- The outer wall of a waveguide elbow that turns 50 kW at 915 MHz from level to straight down, with little reflection.
- Datum: the crossing of the two guide axes.
- The guide is 247.65 x 123.8 inside and turns in its narrow direction. The inlet flange's back is 94 before the crossing, the outlet's 154 below it.
- Two flat cheeks close the sides, 247.65 apart, and an inner wall closes the throat. These three are welded aluminium.
- Filtered air enters from above by an upright pipe of 21 bore, its axis 10 beyond the crossing.
- Steam may rise from below.
- Eight a year.

A square outer corner would throw much of the wave back, so this wall cuts the corner at 45°. The cut starts 106 before the corner on each side, which makes a slanting face about 150 long. I will check that length for reflection on the bench before the first elbow is closed.

One strip of 4 mm 5052 makes all three faces with two 45° bends of 4 mm inside radius. It bends without cracking, welds well, and leaves no seam across the slanting face. Separate plates would need two more welds inside a guide where a rough bead could arc. The strip is 247.65 wide and fits between the cheeks.

The air comes through a 16 mm hole in the slanting face, under the pipe. A round opening passes 915 MHz only from about 192 mm across, so very little power escapes there.

The part in CadQuery (millimetres):

```python
"""Elbow back, about the crossing of the guide axes. It lies on its side: the wave comes in along +X and leaves along -Y, which is down in the machine."""

import math
import cadquery as cq

WG_A = 247.65
WG_B = 123.8
WG_T = 4
FLANGE_T = 14
GUIDE_Z = 1168
HORN_Z = 1000
ELBOW_REACH = 108
MITRE = 106
AIR_STUB = (10, 25, 2, 110)


def bends(points):
    """The edges along Z through two corners of the section."""
    first, second = [cq.selectors.NearestToPointSelector((x, y, 0)) for x, y in points]
    return first + second


ELBOW_IN, ELBOW_OUT, WG_IN = FLANGE_T - ELBOW_REACH, HORN_Z + FLANGE_T - GUIDE_Z, WG_B / 2
ELBOW_BACK = [(ELBOW_IN, WG_IN), (WG_IN - MITRE, WG_IN), (WG_IN, WG_IN - MITRE), (WG_IN, ELBOW_OUT)]
WG_OUT = WG_IN + WG_T
BEND_OUT = WG_IN - MITRE + WG_T * math.tan(math.pi / 8)
ELBOW_OUTSIDE = [(ELBOW_IN, WG_OUT), (BEND_OUT, WG_OUT), (WG_OUT, BEND_OUT), (WG_OUT, ELBOW_OUT)]
MITRE_OUT = 2 * WG_IN - MITRE + WG_T * math.sqrt(2)  # x + y on the mitre's outer face
air = True

# The sheet's bends are one thickness in radius inside, two outside
part = (
    cq.Workplane("XY")
    .polyline(ELBOW_BACK + ELBOW_OUTSIDE[::-1])
    .close()
    .extrude(WG_A / 2, both=True)
    .edges(bends(ELBOW_BACK[1:3]))
    .fillet(WG_T)
    .edges(bends(ELBOW_OUTSIDE[1:3]))
    .fillet(2 * WG_T)
)
if air:
    mitre_face = cq.Plane(
        origin=(AIR_STUB[0], MITRE_OUT - AIR_STUB[0], 0), xDir=(0, 0, 1), normal=(-1, -1, 0)
    )
    part = part.cut(cq.Workplane(mitre_face).circle(16 / 2).extrude(WG_T))

result = part
```
